This is the middle layer of a small servo's case. It surrounds the motor and must carry its heat, about 2.5 W in a long hold, to the outside. Datum: middle of the lower seam, z up, x toward the lead.

- Upper seam at z 14; the deck's corner lugs reach 1.2 down and fit a room 37.2 x 17.2. A rubber ring of 0.5 cord in the deck's groove, 38.1 x 18.1 inside and 39.4 x 19.4 outside, seals on the top face.
- Lower seam at z 0: the cover has the same lugs, and a recess 39.4 x 19.4, 0.38 deep, for a rubber ring of 33.5 bore and 0.5 cord.
- Motor: 17 diameter, axis at x -9.75, from z -6.7 to 12.8. The deck's motor pads come down to z 12.8.
- Potentiometer: 11 x 9.2, ears to y ±8.2, at x 10, z 6.4 to 11.
- Four M2 screws on 35 x 15 pass through.
- A grommet on the lead, top at z -0.38, must be pressed down between x 16.6 and 18.6.
- The whole passes a 41 x 21 opening.
- Splashes and mud outside; 20,000 a year.

Heat decides the material: 6063-T6 aluminium, which also extrudes well. Motor, screws and electrics all run along z, so one constant section serves them, sawn, faced to 14.38 mm with its spigot, and anodised.

The section is 40 x 20 with 1.4 walls. A cradle of 17.2 bore leaves 0.1 round the can for heat paste. It opens toward the near end wall between two short horns. Each corner has a 2.4 channel for its screw.

Milling does the rest. As extruded, a width of 17.2 may stray about 0.2 either way, enough to shut out the can or the lugs. So the cradle is extruded at 16.8 and bored to 17.2, and the corners, extruded at 36.8 x 16.8, are milled to 37.2 x 17.2 from both ends for the lugs. The cradle is sunk 1.4 from the top, so the deck's pads at z 12.8 clear it by 0.2. At the bottom a spigot 38.1 x 18.1 stands 0.38 proud. Its outline is 109.7 long against the ring's 105.2, so the ring stretches 4% and stays on during assembly. A 1.4 rib on the lead's end wall runs in to x 16.6, and its lower end holds the grommet down.

The part in CadQuery (millimetres):

```python
"""Centre case."""

import cadquery as cq

CASE_L, CASE_W, CASE_R = 40, 20, 1.5
CENTRE_H = 14
WALL = 1.4
SCREW_X = 17.5
SCREW_Y = 7.5
SCREWS = [(i * SCREW_X, j * SCREW_Y) for i, j in ((1, 1), (-1, 1), (-1, -1), (1, -1))]
SEAL_INSET = 0.95
GROOVE_H = 0.38
MOTOR_PINION_TEETH, WHEEL_1_TEETH, WHEEL_1_MODULE = 9, 51, 0.3
PINION_3_TEETH, OUTPUT_TEETH, OUTPUT_MODULE = 10, 33, 0.5
OUTPUT_X = 10
CENTRE_X = OUTPUT_X - OUTPUT_MODULE * (OUTPUT_TEETH + PINION_3_TEETH) / 2
MOTOR_X = CENTRE_X - WHEEL_1_MODULE * (WHEEL_1_TEETH + MOTOR_PINION_TEETH) / 2
CRADLE_WALL, CRADLE_DROP, CRADLE_GAP, HORN_X, HORN_R, CRADLE_R, CHANNEL_D = 1.2, 1.4, 0.1, -15.2, 0.4, 0.9, 2.4
COVER_L = 40.2
GUTTER_DEPTH = 2.2
GUTTER_WALL = 1.3
MOTOR_D = 17


def level(z):
    return cq.Workplane("XY", origin=(0, 0, z))


def seal_line(outward=0):
    """The spigot that a seam's ring is stretched round, or a line so far outside it."""
    r = CASE_W / 2 - SCREW_Y - SEAL_INSET + outward
    return cq.Sketch().rect(2 * (SCREW_X + r), 2 * (SCREW_Y + r)).vertices().fillet(r)


def centre_section():
    """The section as finished: motor cradle, room for the electrics, and a screw channel in each corner."""
    x, y, bore = CASE_L / 2 - WALL, CASE_W / 2 - WALL, MOTOR_D / 2 + CRADLE_GAP
    floor, height = level(-GROOVE_H), CENTRE_H + GROOVE_H

    electrics = (
        floor.moveTo(MOTOR_X, 0)
        .rect(x - MOTOR_X, 2 * y, centered=(False, True))
        .extrude(height)
        .cut(floor.moveTo(MOTOR_X, 0).circle(bore + CRADLE_WALL).extrude(height))
    )
    electrics = electrics.edges("|Z").edges("<X").fillet(CRADLE_R)
    electrics = electrics.edges("|Z").edges(">X").fillet(CHANNEL_D / 2)
    # this rib's end presses the grommet home
    rib_x = COVER_L / 2 - GUTTER_DEPTH - GUTTER_WALL
    electrics = electrics.cut(floor.moveTo(rib_x + CASE_W / 2, 0).slot2D(CASE_W, WALL).extrude(height))
    electrics = (
        electrics.edges("|Z")
        .filter(lambda e: e.Center().x > SCREW_X and abs(e.Center().y) < WALL)
        .fillet(HORN_R)
    )

    # the cradle is open toward the end wall, between two horns
    end_room = floor.moveTo(-x, 0).rect(x + HORN_X, 2 * y, centered=(False, True)).extrude(height)
    end_room = end_room.edges("|Z").edges(">X").fillet(HORN_R)
    end_room = end_room.edges("|Z").edges("<X").fillet(CHANNEL_D / 2)
    cradle = end_room.union(floor.moveTo(MOTOR_X, 0).circle(bore).extrude(height))
    cradle = (
        cradle.edges("|Z")
        .filter(lambda e: abs(e.Center().x - HORN_X) < 0.01 and abs(e.Center().y) < SCREW_Y)
        .fillet(HORN_R)
    )

    channels = floor.pushPoints(SCREWS).circle(CHANNEL_D / 2).extrude(height)

    return (
        level(0)
        .rect(CASE_L, CASE_W)
        .extrude(CENTRE_H)
        .edges("|Z")
        .fillet(CASE_R)
        .union(floor.placeSketch(seal_line()).extrude(GROOVE_H))  # carries the lower seam's ring
        .cut(electrics)
        .cut(cradle)
        .cut(channels)
    )


# the cradle is sunk under the deck's pads
sink = (
    level(CENTRE_H - CRADLE_DROP)
    .moveTo(WALL - CASE_L / 2, 0)
    .rect(CASE_L / 2 + OUTPUT_X, CASE_W - 2 * WALL, centered=(False, True))
    .extrude(CRADLE_DROP)
    .edges("|Z")
    .fillet(CHANNEL_D / 2)
)
case = centre_section().cut(sink)

result = case
```
